Each of our two underwater cameras looks out through a port, and this is the clear part of it. It sees 80° across the diagonal in water, at depths to 500 m, so 5 MPa on the outside and air behind.

Measure from the port's front face. The port has a 54 mm bore that ends on a flat ledge with a 36 mm opening; we'll cut the ledge at whatever depth suits you. The lens's front rim is 15 mm behind the front face. A ring with a 51 mm opening screws on over the front and keeps the part in when there is no pressure. The joint with the 54 mm bore has to be watertight and come apart for cleaning. Keep it cheap: we need twelve a year, plus a few when they get scratched.

A flat disc is enough for 80°, and calibration takes care of the refraction; a dome would cost far more. Acrylic is clear, cheap and easily polished again. I turn the disc from cast rod and polish its faces.

The lens allows just under 15 mm, so I use 14. Over the 36 mm opening the bending stress is 1.27 x 5 x (18/14)² = 10.5 MPa. On the ledge the sea's 11.4 kN spreads over 1,090 mm², also about 10 MPa. Both are low for acrylic.

The outside is 53.84 mm, a sliding fit in the bore. A groove with a 51 mm floor, 2.8 mm wide and starting 6.5 mm from the front, holds a 2 mm O-ring in a 1.5 mm gap, which squeezes it by 25%. Sealing on the rim leaves both faces free: the back bears flat on the ledge and the front under the ring. A 1 mm chamfer on the inner edge leads the disc into its bore.

The model, in CadQuery:

```python
"""Camera window."""

import cadquery as cq

WINDOW_SEAT = 54
WINDOW_T = 14
WINDOW_ROOT = 51


def ring_groove(root, outside, start, width):
    return cq.Workplane("XY").workplane(offset=start).circle(outside / 2 + 1).circle(root / 2).extrude(width)


WINDOW_D, WINDOW_GROOVE = WINDOW_SEAT - 0.16, (6.5, 2.8)

result = (
    cq.Workplane("XY")
    .circle(WINDOW_D / 2)
    .extrude(WINDOW_T)
    .faces(">Z")
    .edges()
    .chamfer(1)
    .cut(ring_groove(WINDOW_ROOT, WINDOW_D, *WINDOW_GROOVE))
)
```
